Body panel for either end of a driverless vehicle, 80 a year. It closes the end between two posts and carries the operating devices.

The posts' outer faces are 644 mm apart. Measured outward from the posts' middle plane, the side panels stop at 0, M4 threads sit at 10 mm (180 and 620 mm above the floor), and the posts end at 20 mm. The devices and their leads need 80 mm beyond that. Stay within 120 mm, so as to pass behind the hood's skirt, whose lower edge is 650 mm up. The floor plate's top is at 138 mm.

Six devices with 22 mm necks: on the centre line at 300, 378, 470 and 560 mm, and at 470 mm, 70 mm to each side. One is an emergency stop; expect pushes of 50 N. Cleanroom, wiped daily.

One sheet bent into a U closes the end and both corners without a seam: 2 mm 5052, laser-cut, with two bends of 5 mm inner radius, powder-coated. 5052 takes that bend without cracking.

The face stands 110 mm out from the posts' middle, which leaves 88 mm behind it for devices. The legs run back to 1 mm short of the side panels. From 140 to 660 mm high, the panel clears the floor plate by 2 mm and its top edge hides 10 mm behind the skirt.

All six holes are 22.5 mm, so one panel serves both ends with different devices. Four M4 screws hold it.

The flat face is springy. As a 644 mm strip, 520 mm wide, it gives about 3 mm under 50 N if the corners hold it stiffly, and up to 12 mm if they act as hinges. The stop button's feel should be tried on the first panel.

The model, in CadQuery:

```python
"""End panel, where it stands on the vehicle: z = 0 is the floor, y = 0 the centre line, and x = -130 the posts' middle plane, with -x outward."""

import cadquery as cq

CLEAR = {2: 2.4, 3: 3.4, 4: 4.5, 5: 5.5, 6: 6.6, 8: 9, 10: 11, 12: 13.5}
POST_X = (-130, 730)
FRAME_HALF = 322
PANEL, PANEL_BEND, PANEL_END, PANEL_SEAM, PANEL_FOOT, PANEL_TOP = 2, 5, -240, -131, 140, 660
PANEL_SCREW_Z, PANEL_SCREW_X = (180, 360, 440, 620), 10
KICK_Z = 300
SERVICE_Z = 378
SIGNAL_Z = 470
POWER_Z = 560
BUTTON_HOLE = 22.5
RELEASE_Y = 70  # of the two holes beside the middle one at SIGNAL_Z


def block(inset):
    """The panel's outline, inset from its outer face, over its full height."""
    x, y, r = PANEL_END + inset, FRAME_HALF + PANEL - inset, PANEL_BEND + PANEL - inset
    return (
        cq.Workplane("XY", origin=(x, 0, PANEL_FOOT))
        .box(PANEL_SEAM - x, 2 * y, PANEL_TOP - PANEL_FOOT, centered=(False, True, False))
        .edges("|Z and <X")
        .fillet(r)
    )


END_PANEL_SCREWS = [(POST_X[0] - PANEL_SCREW_X, z) for z in PANEL_SCREW_Z[::3]]
KICK, SERVICE, SIGNAL, POWER = ((0, z) for z in (KICK_Z, SERVICE_Z, SIGNAL_Z, POWER_Z))  # key switch and reset button at one end, charging socket and isolator at the other
SELECT, RELEASE = ((side * RELEASE_Y, SIGNAL_Z) for side in (-1, 1))  # brake selector and release button at one end, sockets for the pendant and for 24 V at the other

screw_holes = (
    cq.Workplane("XZ")
    .pushPoints(END_PANEL_SCREWS)
    .circle(CLEAR[4] / 2)
    .extrude(FRAME_HALF + PANEL, both=True)
)
button_holes = (
    cq.Workplane("YZ", origin=(PANEL_END, 0, 0))
    .pushPoints([KICK, SERVICE, SIGNAL, POWER, SELECT, RELEASE])
    .circle(BUTTON_HOLE / 2)
    .extrude(PANEL)
)

result = block(0).cut(block(PANEL)).cut(screw_holes).cut(button_holes)
```
